- Smooth outside for one arm of the yoke that holds a camera head. It hides screws and shuts a lead's slot.
- Datum: the tilt axis and the head's centre plane. The arm's outer face is flat, 78 mm out.
- The arm is 98 mm wide from its top, 66.7 up, down to 52.7 up. It narrows to 58 at 60 below the axis and to 54 at its rounded end, 162 below.
- At the top the arm bends inward with an outer radius of 12.3 mm. A foot plate covers it up to 48 mm from the centre plane.
- A 5 mm slot runs from the axis up and over the bend; in one of the two arms it holds a 3 mm lead. All screw heads are flush.
- No load but hands; sun and rain. 300 a year.

The cover carries nothing, so it should add as little as possible to the arm. It is 0.61 mm aluminium, held by thin tape over its whole face. No screw shows, and it can be peeled off to reach the lead.

It repeats the arm's outline, so the two edges read as one. The lower end is rounded with a 26 mm radius, leaving a flat of 3 mm. At the top it is rolled over with an inner radius of 12.3 mm to lie close on the arm's bend, where a sharp fold would stand off. It then runs inward to 48.5 mm from the centre plane, half a millimetre short of the foot plate, and so shuts the slot along its whole open length.

The blank is cut by laser. Sheet this thin rolls over by a simple former, with no press tool.

The model, in CadQuery:

```python
"""Yoke cover. x runs out from the head's centre plane and z up from the ground; the tilt axis lies at y = 0, z = 1397."""

import cadquery as cq

THICK = 4.76
LUG = 6.35
TILT_Z = 1397
YOKE_HALF, YOKE_LONG, YOKE_TAIL_Z, YOKE_TAIL_R = 78, 98, 1262, 27
YOKE_BEND = 7.5
YOKE_SKIN = 0.61
HEAD_Z = 1470
HEAD_FOOT = (96, 84)


YOKE_TOP = HEAD_Z - LUG


def yoke_side(out, inner_x, thickness, radius):
    """One side of the yoke's outline, so far outside its face, and bent over at the top as far in as inner_x."""
    half, tip, top = YOKE_LONG / 2, YOKE_TAIL_Z - YOKE_TAIL_R, YOKE_TOP + out
    face, outer_r = YOKE_HALF + out, radius + thickness
    sheet = (
        cq.Workplane("XZ")
        .moveTo(inner_x, top)
        .lineTo(face - outer_r, top)
        .tangentArcPoint((face, top - outer_r), relative=False)
        .lineTo(face, tip)
        .lineTo(face - thickness, tip)
        .lineTo(face - thickness, top - outer_r)
        .tangentArcPoint((face - outer_r, top - thickness), relative=False)
        .lineTo(inner_x, top - thickness)
        .close()
        .extrude(YOKE_LONG, both=True)
    )
    arm = [(-half, HEAD_Z), (-half, YOKE_TOP - 14), (-YOKE_TAIL_R - 2, TILT_Z - 60), (-YOKE_TAIL_R, tip),
           (YOKE_TAIL_R, tip), (YOKE_TAIL_R + 2, TILT_Z - 60), (half, YOKE_TOP - 14), (half, HEAD_Z)]
    outline = cq.Workplane("YZ").polyline(arm).close().extrude(2 * YOKE_HALF)
    return sheet.intersect(outline).edges("|X").edges("<Z").fillet(YOKE_TAIL_R - 1)


def make_yoke_cover():
    """The yoke's smooth outside, on tape; it shuts the lead's slot and hides the screws."""
    return yoke_side(YOKE_SKIN + 0.05, HEAD_FOOT[0] / 2 + 0.5, YOKE_SKIN, YOKE_BEND + THICK + 0.05)


result = make_yoke_cover()
```
